This part houses the sprung upper contact of an outdoor fuse cutout. Heights run from its M8 frame bolt toward the fuse holder. Depths run from the outer face of the steel insert it bolts to, toward the insulator's middle.

- The insert's head, 34.5 mm wide and 8 deep, must keep the housing from turning. It has its full width only at mid-depth: its side edges are bevelled by 30° from there, to 29.9 mm at the outer and inner faces.
- The contact is a 24 × 1.5 mm strip. It lies on the housing's outside up to height 31 and must be inside by 45. Two 4 mm rivets hold it at height 22, 6 mm either side of centre. Its tip is at height 130.
- At height 99 a coil spring, 18.6 mm inside, fills depth 0 to 31 and pushes with up to 83 N.
- A 6 mm pin slides through at the spring's centre. Its 10 mm head, on the outside, must be caught at depth 0.5.
- An 18 mm guide bar leaves on the inner side, and the fuse cap passes at depth 30.
- A bracket limits the width to 21 mm either side of centre.

Rain and ice. 20,000 a year.

A channel open toward the guide bar suits all these neighbours. It is stamped from 2.5 mm S235 in a progressive die and hot-dip galvanised for the weather. It measures 40 mm wide, 24 deep and 153 long. Its flanks are 35 mm apart inside, so they key on the insert's head with 0.25 mm a side.

The strip comes in through a 25 × 14 mm window, which leaves only 15 mm of web. A flat plate would see 83 × (99 − 31)/(15 × 2.5²/6) = 360 MPa there, above yield. The two flanks alone bring that down to 83 × 68/(2 × 2.5 × 24²/6) = 12 MPa.

At height 99 the web is raised 3 mm into a cone, 18 mm across its foot, which centres the spring. The hollow behind it takes the pin's head and stops it at depth 0.5. The pin's hole is 7 mm. The rivet holes are 4.4 mm, to leave room for the zinc.

The part in build123d (millimetres):

```python
"""Hood. Y is the height, and X is the depth less 4, for X = 0 lies in the middle of the insert's thickness."""

from build123d import *

INSERT_T = 8
BOLT_Y = 65
BOLT_HOLE = 9
TUBE_Y = 164
HOOD_T, HOOD_R, HOOD_W, HOOD_DEEP, HOOD_FROM, HOOD_TO = 2.5, 2, 40, 24, -18, 135
STRIP_W = 24
HOOD_IN = -INSERT_T / 2
HOOD_OUT = HOOD_IN - HOOD_T
WINDOW_Y = 38
WINDOW_L = 14
SOCKET_Y = TUBE_Y - BOLT_Y
SEAT_D = 12
SEAT_H = 3
GUIDE_HOLE = 7
RIVET_HOLE = 4.2
HOOD_RIVETS = [(22, -6), (22, 6)]
ZINC = 0.2
UP = (Align.CENTER, Align.CENTER, Align.MIN)
TO_X = Rot(0, 90, 0)


def outline(corners):
    """A face from its corners, (x, y) or (x, y, radius)."""
    with BuildSketch() as sketch:
        with BuildLine():
            FilletPolyline(*[c[:2] for c in corners], radius=[c[2] if len(c) > 2 else 0 for c in corners], close=True)
        make_face()
    return sketch.sketch


def strip(middle, thick, radius):
    """The section of a bent strip from its middle line and inside radius."""
    with BuildSketch() as sketch:
        with BuildLine():
            FilletPolyline(*middle, radius=radius + thick / 2)
        trace(line_width=thick)
    return sketch.sketch


def prism(face, start, end, plane=Plane.XY, taper=0):
    with BuildPart() as part:
        with BuildSketch(plane.offset(start)):
            add(face)
        extrude(amount=end - start, taper=taper)
    return part.part


def emboss(face, top, high, thick):
    """Raises a cone of 45 degrees from a face of the sheet in hand."""
    with Locations(face):
        Cone(top / 2 + high, top / 2, high, align=UP)
        with Locations((0, 0, -thick)):
            Cone(top / 2 + high, top / 2, high, align=UP, mode=Mode.SUBTRACT)


def pierce(places, d, plane=Plane.XY):
    """Holes right through the piece in hand."""
    with BuildSketch(plane) as holes:
        with Locations(*places):
            Circle(d / 2)
    extrude(holes.sketch, amount=100, both=True, mode=Mode.SUBTRACT)


web, side, edge = HOOD_OUT + HOOD_T / 2, (HOOD_W - HOOD_T) / 2, HOOD_OUT + HOOD_DEEP
with BuildPart() as hood:
    add(prism(strip([(-side, edge), (-side, web), (side, web), (side, edge)], HOOD_T, HOOD_R), HOOD_FROM, HOOD_TO, Plane.ZX))
    flank = outline([(HOOD_OUT, HOOD_FROM), (8, HOOD_FROM, 3), (edge, HOOD_FROM + 7, 3), (edge, HOOD_TO, 10), (HOOD_OUT, HOOD_TO)])
    add(prism(flank, -HOOD_W, HOOD_W), mode=Mode.INTERSECT)
    emboss(Pos(HOOD_IN, SOCKET_Y) * TO_X, SEAT_D, SEAT_H, HOOD_T)
    pierce([(SOCKET_Y, 0)], GUIDE_HOLE, Plane.YZ)
    pierce([(0, 0)], BOLT_HOLE, Plane.YZ)
    pierce(HOOD_RIVETS, RIVET_HOLE + ZINC, Plane.YZ)
    with BuildSketch(Plane.YZ):
        with Locations((WINDOW_Y, 0)):
            RectangleRounded(WINDOW_L, STRIP_W + 1, 1)
    extrude(amount=HOOD_OUT, mode=Mode.SUBTRACT)

result = hood.part
```
